Needed: 200,000 a year of a part that closes the open underside of a drone's hollow ABS arm. It keeps five wires in and must make the channel bend as a closed box when a landing pushes up to 70 N on the foot.

Datum: the arm's fold axis, a outward, b sideways, z from the arm's mid-height; mm.
- Opening between the arm's side walls: b -5.2 to 8.7 at a -0.7, narrowing evenly to b -0.9 to 5.9 at a 40.
- Outer end: the motor pod's bore, radius 8.5 about (53.4, 2.5).
- Inner end: the knuckle, 13.2 across with a 1.9 wall, which a 4.4 journal enters from below. Below z 0.5 its wall is open for the wires from 80° to 290°, counted from a towards b; there the part is the floor out to the rim. A 1.6 post at (2.4, -5.0) ends the wall and reaches down to z -4.25.
- Under the knuckle: a fixed pad, 9.6 across, at z -4.45, on which the arm turns. It bears on this part's floor.
- Arm underside: z -4.45 at the knuckle, -4.0 at a 7.5, -3.0 at a 40; the part should lie flush up to there.
- Ribs on both walls, 1.2 thick and 1 proud, at a 4.5, 15, 18.5, 25.5, 35, 38.5 and 42.
- Bosses for 1.7 screws at (10, 0.3), tip z -1.5, and (30, 0.9), tip z -1.1.

A loose cover would only hide the wires; this one has to carry load along the arm. So its edges have fourteen notches that take the arm's ribs. Each notch is 0.04 mm narrower than its rib, and the press fit stops the strip from sliding when the arm bends. Elsewhere there is 0.1 mm of play, so only the notches are tight.

The strip is 1.1 mm thick and follows the arm's underside. At the inner end it widens into the knuckle's floor, with a 4.6 mm hole for the journal. At the outer end it is cut round to clear the motor pod.

Two bosses 5.4 mm across rise to meet the arm's own, and the screw heads sink into them. The one at a 30 still stands about 0.2 mm proud, where the arm is shallow. The screws hold the strip in; the notches carry the sliding force.

It is an ABS injection moulding, like the arm and so its match in stiffness, and opens straight up and down.

CAD program (CadQuery, mm):

```python
"""Arm strip A. x and y are the brief's a and b; the brief's z 0 lies at SEAM_Z, 19.5 up."""

import math
import cadquery as cq

ROTOR_PITCH = 180
ARM_ANGLE = 35
SEAM_Z = 19.5  # the arm's mid-height
DRAFT, BOSS_DRAFT = 1, 0.7
PIVOT_ALONG, PIVOT_ASIDE = 56.5, -2.5  # the fold axis, along the line from the drone's centre line through the motor, and beside it towards b
REAR_FOLD = 135
COS = math.cos(math.radians(ARM_ANGLE))
CLEAR_D = 1.9
HEAD_ROOM_D = 3.6
TOWER_D = 5.6
KNUCKLE_R, KNUCKLE_HALF = 6.6, 4.45
JOURNAL_D = 4.4
JOURNAL_PLAY = 0.2
LUG_A = -0.7
ROOT_B, ROOT_HALF = (-6.3, 9.8), 4.3  # the beam's sides and half depth at the knuckle
NECK_A, NECK_HALF_W, NECK_HALF = 40, 4.5, 3
MOTOR_A, MOTOR_B = ROTOR_PITCH / 2 / COS - PIVOT_ALONG, -PIVOT_ASIDE


def peg(at, root, tip, d, draft=DRAFT):
    """A round boss or core pin from its root height to its tip height, d across at the tip."""
    height = abs(tip - root)
    root_r = d / 2 + height * math.tan(math.radians(draft))
    return cq.Solid.makeCone(root_r, d / 2, height, cq.Vector(*at, root), cq.Vector(0, 0, math.copysign(1, tip - root)))


def turned(r, angle):
    return r * math.cos(math.radians(angle)), r * math.sin(math.radians(angle))


def screw_way(at, seat):
    """Counterbore and clearance hole for a screw driven from below."""
    return [peg(at, 4, seat, HEAD_ROOM_D, BOSS_DRAFT), peg(at, SEAM_Z + 1, seat - 0.5, CLEAR_D, BOSS_DRAFT)]


POD_R = 9.6
ARM_WALL, KNUCKLE_WALL = 1.1, 1.9
WINDOW = (80, 155 + REAR_FOLD)  # the angles between which the knuckle's wall is open for the wires
STRIP_SCREWS, STRIP_PLAY = [((10, 0.3), 17, 5), ((30, 0.9), 17.4, 4)], 0.1  # place, head seat and length
KEYS, KEY_L, KEY_W, KEY_GRIP = (4.5, 15, 18.5, 25.5, 35, 38.5, 42), 1.2, 1, 0.04  # ribs that are tight in the strip's notches, so that arm and strip bend as one box
MOTOR = (MOTOR_A, MOTOR_B)


def beam_at(a):
    """The beam's two sides and its half depth at a."""
    t = (a - LUG_A) / (NECK_A - LUG_A)
    return [root + (neck - root) * t for root, neck in zip((*ROOT_B, ROOT_HALF), (MOTOR_B - NECK_HALF_W, MOTOR_B + NECK_HALF_W, NECK_HALF))]


def strip_under(a):
    return SEAM_Z - beam_at(a)[2] + 0.05


def notches():
    """The notches that take the ribs on both side walls."""
    inner, outer = ARM_WALL + KEY_W + STRIP_PLAY, 0.5
    places = [(a, beam_at(a)[k] + way * (inner + outer) / 2) for a in KEYS for k, way in ((0, 1), (1, -1))]
    return cq.Workplane("XY", origin=(0, 0, 13)).pushPoints(places).rect(KEY_L - KEY_GRIP, inner - outer).extrude(SEAM_Z - 13)


def strip_line():
    """The strip's underside along the arm."""
    return [(-7, SEAM_Z - KNUCKLE_HALF), (5.5, SEAM_Z - KNUCKLE_HALF), *((a, strip_under(a)) for a in (7.5, MOTOR_A - POD_R + 3))]


def make_strip_a():
    under = strip_line()
    start, end = LUG_A + ARM_WALL + STRIP_PLAY, under[-1][0]

    def disc(at, r):
        return cq.Workplane("XY").center(*at).circle(r).extrude(SEAM_Z)

    # The floor of the knuckle, out to its rim under the wires' window
    rim = [turned(12, angle) for angle in (WINDOW[0], 150, 220, WINDOW[1] - 6)]
    sides = [(a, beam_at(a)[k] + way * (ARM_WALL + STRIP_PLAY)) for a, k, way in ((start, 0, 1), (end, 0, 1), (end, 1, -1), (start, 1, -1))]
    outline = (
        cq.Workplane("XY").polyline([(0, 0), *rim]).close().extrude(SEAM_Z)
        .intersect(disc((0, 0), KNUCKLE_R - 0.1))
        .union(disc((0, 0), KNUCKLE_R - KNUCKLE_WALL - STRIP_PLAY))
        .union(cq.Workplane("XY").polyline(sides).close().extrude(SEAM_Z))
        .cut(disc(turned(KNUCKLE_R - KNUCKLE_WALL / 2 - 0.1, WINDOW[1] + 6), KNUCKLE_WALL / 2))
        .cut(disc(MOTOR, POD_R - ARM_WALL + 0.05))
    )
    strip = (
        cq.Workplane("XZ")
        .polyline([*under, *((a, z + ARM_WALL) for a, z in under[::-1])]).close()
        .extrude(12, both=True)
        .intersect(outline)
    )
    for at, seat, _ in STRIP_SCREWS:
        strip = strip.union(peg(at, strip_under(at[0]) + 0.5, seat + 1, TOWER_D - 0.2))
    strip = strip.cut(cq.Workplane("XY", origin=(0, 0, 13)).circle((JOURNAL_D + JOURNAL_PLAY) / 2).extrude(5))
    strip = strip.cut(notches())
    for at, seat, _ in STRIP_SCREWS:
        for way in screw_way(at, seat):
            strip = strip.cut(way)
    return strip


result = make_strip_a()
```
